Each front corner of a mower's cargo basket rests on a hollow upright post, 20 mm wide across the machine and 40 mm along it, with 3 mm corner radii; this part joins the two and keeps rain out of the post. From the axis of the basket's M8 bolt, the post begins 19 mm outboard and ends at 39 mm, centred fore and aft, while the basket's walls lie 40 mm outboard and 20 mm forward. The basket's flat floor bears on top with up to 400 N at the bolt, a nut must be tightened from below, and the post is cut to suit; 800 a year.

Setting the bolt beside the post leaves its nut open to a socket from below, but makes the cap a short cantilever. One flat plate, 57 × 40 × 4 mm, does both jobs: it covers the post's end and reaches inboard under the basket.

At the post's face the bending moment is 400 × 19 = 7.6 N m. The full 40 mm width has a section modulus of 107 mm³, so the stress is 71 MPa, well below the 235 MPa yield of S235. The 9 mm bolt hole lies where the moment has run out.

The plate extends 18 mm inboard of the bolt, which gives the nut a full seat. Its 3 mm corners follow the post's. It is laser-cut, deburred, welded round the post's end and powder coated with the frame.

The model, in FreeCAD:

```python
"""Post cap. About its bolt; it closes the post and carries the basket."""

import FreeCAD as App
import Part
from FreeCAD import Vector

EAR_T = 4
CLEAR = {3: 3.4, 4: 4.5, 5: 5.5, 6: 6.6, 8: 9, 10: 11, 12: 13, 16: 16.5, 20: 20.5}  # holes for bolts
SIDE_X = 296
BUMPER_H = 40
BUMPER_W = 20
TUBE_R = 3
SEAT_X = 277


def panel(u0, u1, v0, v1, thickness, r):
    box = Part.makeBox(u1 - u0, v1 - v0, thickness, Vector(u0, v0, 0))
    corners = [e for e in box.Edges if e.BoundBox.ZLength > thickness / 2]
    return box.makeFillet(r, corners)


cap = panel(-18, SIDE_X + BUMPER_W - SEAT_X, -BUMPER_H / 2, BUMPER_H / 2, EAR_T, TUBE_R)
cap = cap.cut(Part.makeCylinder(CLEAR[8] / 2, EAR_T + 2, Vector(0, 0, -1)))

result = cap
Part.show(result)
```
